A small camera swings between two hollow round cheeks of a PC-ABS yoke, and each cheek needs its open outer side closed, left and right alike. With the camera's tilt axis on the cheek's rim plane as datum, the cheek is 18.4 mm across with a 1.0 mm wall. Behind it a side arm with the same wall, 14 mm wide at the axis and 13.5 mm at its end, runs back to a step 14.6 mm from the axis, where the yoke's surface stands 1.0 mm above the rim plane. Inside the left cheek, motor screws end 0.1 mm below the rim plane; inside the right one, a camera lead stands 0.1 mm above it. The closure carries no load beyond handling, and must come off for repair. At two per aircraft the need is 120,000 a year.

One shape can serve both sides if it is symmetrical about the line from the axis to the yoke's back: turned over, the left cap becomes the right one. That halves the tooling. The cap is a keyhole-shaped plate, 1.2 mm thick, of the yoke's own PC-ABS, so the two match in colour and in expansion. It ends 0.1 mm short of the step. The lead on the right stands proud of the rim, so the disc is recessed by 0.2 mm over a 16.2 mm circle, which leaves 0.1 mm above the lead and 1.0 mm of wall. Three ribs reach 0.9 mm into the cheek, two along the side arm and one at the front, each 0.1 to 0.2 mm off the wall. They place the cap, so a soft glue that a blade can part is enough to hold it. A 0.6 mm chamfer runs round the disc's outer edge. Everything draws one way, in two plates, but the faces are drawn without draft. Before the tool is cut, the ribs must narrow toward their tips and the plate toward its outer face, by 1 degree; that takes at most 0.02 mm off a side.

The model, in FreeCAD:

```python
"""Cheek cap, as it sits on the left cheek.

The origin is on the tilt axis, 17.2 mm inside the rim plane; x points outward, y to the yoke's back.
"""

import FreeCAD as App
import Part
from FreeCAD import Vector

CHEEK_D, CHEEK_X, CAP_THICK = 18.4, (11.9, 17.2), 1.2
YOKE_HALF = 7.0
CAP_END_Y = 14.5


def block(x0, x1, y0, y1, z0, z1):
    return Part.makeBox(x1 - x0, y1 - y0, z1 - z0, Vector(x0, y0, z0))


def pin_x(d, x0, x1):
    pin = Part.makeCylinder(d / 2, x1 - x0)
    # axis along x, seam toward +y
    pin.Placement = App.Placement(Vector(x0, 0, 0), App.Rotation(Vector(1, 1, 1), 120))
    return pin


def keyhole(x0, x1):
    """A cheek with the side of the yoke behind it."""
    corners = [(0, -YOKE_HALF), (CAP_END_Y, 0.25 - YOKE_HALF), (CAP_END_Y, YOKE_HALF - 0.25), (0, YOKE_HALF)]
    points = [Vector(x0, y, z) for y, z in corners]
    arm = Part.Face(Part.makePolygon(points + points[:1])).extrude(Vector(x1 - x0, 0, 0))
    end_corners = [e for e in arm.Edges
                   if e.BoundBox.YMin > CAP_END_Y - 0.1 and e.BoundBox.XLength > (x1 - x0) / 2]
    arm = arm.makeFillet(0.4, end_corners)
    return pin_x(CHEEK_D, x0, x1).fuse(arm).removeSplitter()


def make_cheek_cap():
    outer = CHEEK_X[1]
    cap = keyhole(outer, outer + CAP_THICK)
    rim = [e for e in cap.Edges
           if isinstance(e.Curve, Part.Circle)
           and e.Curve.Radius > CHEEK_D / 4
           and e.BoundBox.XMin > outer + CAP_THICK - 0.1]
    cap = cap.makeChamfer(0.6, rim)
    cap = cap.cut(pin_x(CHEEK_D - 2.2, outer - 1, outer + 0.2))
    # locating ribs
    ribs = [block(outer - 0.9, outer + 0.3, 8, 12.5, z - 0.5, z + 0.5) for z in (YOKE_HALF - 1.85, 1.85 - YOKE_HALF)]
    ribs.append(block(outer - 0.9, outer + 0.3, -CHEEK_D / 2 + 1.25, -CHEEK_D / 2 + 2.25, -1.5, 1.5))
    return cap.multiFuse(ribs).removeSplitter()


result = make_cheek_cap()
Part.show(result)
```
